Join the left rim of a spectacle front to its temple hinge, and give a removable dark front a place to land.

Datum: the rim wire's outer face, mid-depth, hinge level; x outward, y back. The wire is 2 mm deep, its outward normal swung 14.5° back. Two clamping blocks behind it extend to 2 mm outside the wire, with fronts 0.3 mm behind mid-depth. They meet 0.3 mm below datum; the lower block and wire end must move freely.

The dark front's tab lands on a plane through x 0.3, y −1.7, leaning back 7°, and reaches 6 mm out. Its 4 × 2 × 1 mm magnet is centred 3.2 mm along; an equal one belongs behind the plane, at most 0.5 mm away. The hinge axis is at x 4.9, y 8.0. The temple, 3 mm high, points 9.5° outward, its outer face 3.2 mm outside the axis and its butt, which stops the hinge against this part, abreast of the axis. The hinge's front half is brazed on by a foot whose face lies 1.4 mm outside the axis.

Load: 2 N at 130 mm. Make 60,000 left-hand parts yearly.

This is an L with a flat front and a leg running back to the temple's butt. It needs depth for a magnet and faces at several angles, so it is investment cast in 304 stainless, and only the pocket is milled.

The leg is 3 mm high, like the temple, and 1.8 mm thick. The load gives 260 N·mm over 1.62 mm³, or 160 MPa against 205. At 1.5 mm it would reach 231 MPa and bend. A 2 mm fillet fills the inner corner.

The magnet goes in from below, into a pocket 1.1 mm wide that is closed at the top. A 0.4 mm skin and 0.05 mm of glue put it 0.45 mm behind the landing face.

The front laps the rim by 1 mm. It is brazed to the wire's upper end and the upper block. Below the split, the casting is cut back to stand 0.2 mm clear, so the lower end can open.

CAD program (OpenSCAD, mm):

```openscad
/*
Left end piece. The magnet goes in from below.

The origin is on the spectacles' middle plane, at hinge level: x outward, y to the back, z up. The brief's datum lies at x 61.48, y 4.12, z 0.
The clip is the removable dark front, and the locks are the clamping blocks.
*/

$fn = 96;
EPS = 0.01;

BASE_R = 130; // rims, lenses and clip lie on a base 4 sphere, which comes furthest forward before the pupil
POLE_X = 29;
RIM_X = 62; // outer side of the rim
SPLIT_Z = -0.3;
SPLIT_GAP = 0.6; // too wide for braze to bridge: the wire, and every seam with it, ends short of the faces where the locks meet
RIM_DEPTH = 2;
LOCK = 2.7;
LOCK_SEAT = 0.7;
BOND = 0.05;
END_HIGH = 3;
END_LAP = 1;
END_OUT = 6.4;
END_FRONT = 1.7;
END_ANGLE = 7;
END_LEG = 1.8; // the leg from the corner to the temple's butt, and how far it leans out
END_LENGTH = 8.5;
FLARE = 9.5;
END_R = 0.3;
END_WEB = 2;
END_RELIEF = 0.2; // keeps the braze off the rim's lower end and its lock, which move
MAGNET = [4, 1, 2];
MAGNET_X = 3.2;
MAGNET_SKIN = 0.4;
CLIP_OUT = -0.2;
BALL = [POLE_X, BASE_R, 0];
CLIP_R = BASE_R + END_FRONT; // the back of the clip

function unit(v) = v / norm(v);

// A frame as a matrix for multmatrix.
function plane(origin, x_dir, normal) =
    let (x = unit(x_dir), z = unit(normal), y = cross(z, x))
    [
        [x[0], y[0], z[0], origin[0]],
        [x[1], y[1], z[1], origin[1]],
        [x[2], y[2], z[2], origin[2]],
        [0, 0, 0, 1]
    ];

function column(frame, n) = [for (i = [0:2]) frame[i][n]];

function to_world(frame, p) =
    let (q = frame * [p[0], p[1], p[2], 1])
    [q[0], q[1], q[2]];

// A level plane, turned about the vertical.
function turned(origin, angle) = plane(origin, [cos(angle), sin(angle), 0], [0, 0, 1]);

// The split on the rim's outer face, laid on the base sphere toward its far pole: x outward, y to the back, z along the wire.
function rim_split() =
    let (
        far = BALL + [0, BASE_R, 0],
        ray = [RIM_X, 0, SPLIT_Z] - far,
        point = far + ray * pow(2 * BASE_R / norm(ray), 2),
        ahead = [0, 0, 1] - ray * (2 * ray[2] / (ray * ray))
    )
    plane(point, cross(BALL - point, ahead), ahead);

// The front of a sphere round the base curve's centre, level with the hinges.
function on_ball(x, radius) = [x, BASE_R - sqrt(pow(radius, 2) - pow(x - POLE_X, 2)), 0];

// The arc that rounds a corner, from the side of the point before it to that of the point after.
function rounded(before, corner, after, radius) =
    let (
        u = unit(before - corner),
        v = unit(after - corner),
        half = acos(u * v) / 2,
        inward = unit(u + v),
        along = unit(v - u),
        centre = corner + inward * radius / sin(half),
        steps = ceil($fn / 4)
    )
    [
        for (i = [0:steps])
            let (a = (2 * i / steps - 1) * (90 - half))
            centre + radius * (along * sin(a) - inward * cos(a))
    ];

SPLIT = rim_split();
SEAT = turned(on_ball(RIM_X + CLIP_OUT, CLIP_R), END_ANGLE); // the front of the end piece, where the clip's tab lands
POCKET_DEEP = (END_HIGH + MAGNET[2]) / 2 + BOND;
CORNER = to_world(SEAT, [END_OUT, 0, 0]);
LEG = turned(CORNER, -FLARE);

// An L that laps the front of the rim. It is brazed to the rim's upper end and its lock, and stands clear of the lower ones.
module end_casting() {
    lock_front = RIM_DEPTH / 2 - LOCK_SEAT;
    seat = [
        for (p = [[0, lock_front], [0, -RIM_DEPTH / 2], [-END_LAP, -RIM_DEPTH / 2]])
            to_world(SPLIT, [p[0], p[1], -SPLIT[2][3]])
    ];
    lap = to_world(SEAT, [-END_LAP, 0, 0]);
    butt = to_world(LEG, [0, END_LENGTH, 0]);
    inner = to_world(LEG, [-END_LEG, END_LENGTH, 0]);
    leg_y = column(LEG, 1);
    split_y = column(SPLIT, 1);
    heel = inner + leg_y * (((seat[0] - inner) * split_y) / (leg_y * split_y));
    outline = concat(
        [lap],
        rounded(lap, CORNER, butt, END_R),
        [butt, inner],
        rounded(inner, heel, seat[0], END_WEB),
        seat
    );

    difference() {
        translate([0, 0, -END_HIGH / 2])
            linear_extrude(height = END_HIGH)
                polygon([for (p = outline) [p[0], p[1]]]);

        for (p = [[0, -RIM_DEPTH / 2], [LOCK - LOCK_SEAT, lock_front]])
            multmatrix(SPLIT)
                translate([p[0] + END_RELIEF - LOCK, p[1] - END_RELIEF, SPLIT_GAP / 2 - END_HIGH])
                    cube([LOCK, LOCK, END_HIGH]);
    }
}

module pocket() {
    multmatrix(SEAT)
        translate([MAGNET_X, MAGNET_SKIN + BOND + MAGNET[1] / 2, -END_HIGH / 2 - EPS])
            linear_extrude(height = POCKET_DEEP + EPS)
                hull()
                    for (side = [-1, 1])
                        translate([side * MAGNET[0] / 2, 0])
                            circle(d = MAGNET[1] + 2 * BOND);
}

difference() {
    end_casting();
    pocket();
}
```
